- Finger guard behind the air openings of a cabinet's front panel. A 12 mm finger must not reach the fans.
- Datum: the panel's centre, x across, y up.
- Panel openings: 50 hexagons, 16.8 mm across flats, on a 20 mm honeycomb. Fifteen columns, the outermost cut to half cells, stand 17.32 mm apart, the middle one at x 0 with centres at y 62.5, 42.5, 22.5 and 2.5; every other column is 10 mm lower. The half cells end at x ±122.2. Of four places in each column, counted from the left and from the top, columns 1, 5, 11 and 15 lack the fourth opening, 3 and 13 the second, 6 and 10 the first and third.
- Four M4 studs stand on the panel's rear at x ±100, y -27.5 and 82.5. Each has a foot 5.5 mm wide and 0.8 mm high.
- Behind: two fan frames, 80 mm square, centred at x ±82, y 32.5 and 3.5 mm from the panel, in a tray that is open over x ±125 and y -58 to 105. All their air leaves through 26 cm² between the fins of two heat sinks.
- The fans have 75 cm² of swept area between them; do not choke them badly.
- It shows through the openings and must be earthed through the studs.
- 600 a year.

Only 3.5 mm is free in front of the fans, so the guard is a flat 1 mm sheet of 5052-H32, laser-cut to 248 x 124 mm. That covers the outermost openings and still fits inside the tray.

Each hexagon is divided by a three-armed web, 3.2 mm wide, into up to three rhombi. They are 6.8 mm across, so a 12 mm finger stops there. Cut in line with the panel's hexagons, the webs take a third of each: 122 rhombi of 53 mm² open about 65 cm². About half of that, 33 cm², lies straight in front of the fans' mouths, against their 75 cm²; the rest feeds them only through the 2.5 mm left over their frames. That does not choke them badly, as the same air must then pass the 26 cm² between the fins. Some rhombi are left closed as a pattern.

At full size, the six rhombi of the right-hand column would reach x 124.25 and slit the sheet's edge at x 124, so their webs would hang free at that end and a finger could bend them. These rhombi are therefore cut off at x 122, which leaves a 2 mm rim and takes only 4 mm² from each.

The stud holes are 6 mm, so they drop over the 5.5 mm feet and the sheet lies flat on the panel. Serrated nuts with 10 mm flanges clamp it. White powder makes it show behind the panel; the nuts' seats are masked, so that they earth the sheet.

The model, in build123d:

```python
"""Grille. Bright sheet behind the panel's openings; up to three rhombi in each leave a three-armed web. Its rear, toward the fans, is at z = 0."""

import math
from build123d import *

CELL_PITCH, CELL_AF, CELL_WEB, CELL_TOP = 20, 16.8, 3.2, 62.5
CELLS = ["r r r", "rl ul rul rul", "ru - rul ru", "rul rul rul rul", "rul rul rul", "- rul - ru", "rul ul rul ru", "ul ru rl rul",
         "rl rul ul u", "- rul - r", "rul rul rul", "rul rul ul rul", "rul - rl ru", "rul rul rul rul", "ul ul ul"]
GRILLE, GRILLE_T, GRILLE_STUD_PITCH, GRILLE_RIM = (248, 124), 1, (200, 110), 2
FAN_Y = 32.5
WELD_STUD = (5.5, 0.8, 10)
GRILLE_Y = FAN_Y - CELL_PITCH / 4
CELL_STEP = CELL_PITCH * math.cos(math.radians(30))


def grid(width, length):
    return [(x * width / 2, y * length / 2) for x, y in ((-1, -1), (1, -1), (1, 1), (-1, 1))]


def outline(points, plane=Plane.XY):
    """A closed polygon on the plane; a third number rounds that corner."""
    with BuildSketch() as sketch:
        with BuildLine():
            Polyline([p[:2] for p in points], close=True)
        make_face()
        for x, y, *radius in points:
            if radius:
                fillet(sketch.vertices().sort_by_distance((x, y, 0))[0], radius[0])
    return plane * sketch.sketch


GRILLE_STUDS = [(x, GRILLE_Y + y) for x, y in grid(*GRILLE_STUD_PITCH)]


def vent_cells():
    """Each cell's centre and its open rhombi."""
    return [((k - len(CELLS) // 2) * CELL_STEP, CELL_TOP - CELL_PITCH * (row + (k + 1) % 2 / 2), cell)
            for k, column in enumerate(CELLS) for row, cell in enumerate(column.split()) if cell != "-"]


side = (CELL_AF - CELL_WEB) / math.sqrt(3)
start = CELL_WEB / math.sqrt(3)
rhombus = outline([(start, 0), (start + side / 2, -side * math.sqrt(3) / 2), (start + side, 0), (start + side / 2, side * math.sqrt(3) / 2)])
with BuildPart() as grille:
    with BuildSketch():
        with Locations((0, GRILLE_Y)):
            RectangleRounded(*GRILLE, 3)
        with Locations(*GRILLE_STUDS):
            Circle(WELD_STUD[0] / 2 + 0.25, mode=Mode.SUBTRACT)
        with Locations(*[Pos(x, y) * Rot(0, 0, 120 * "rul".index(k)) for x, y, cell in vent_cells() for k in cell]):
            add(rhombus, mode=Mode.SUBTRACT)
        with Locations((GRILLE[0] / 2, GRILLE_Y)):
            Rectangle(GRILLE_RIM, GRILLE[1] - 6, align=(Align.MAX, Align.CENTER))  # rim that cuts off the right-hand column's rhombi
    extrude(amount=GRILLE_T)

result = grille.part
```
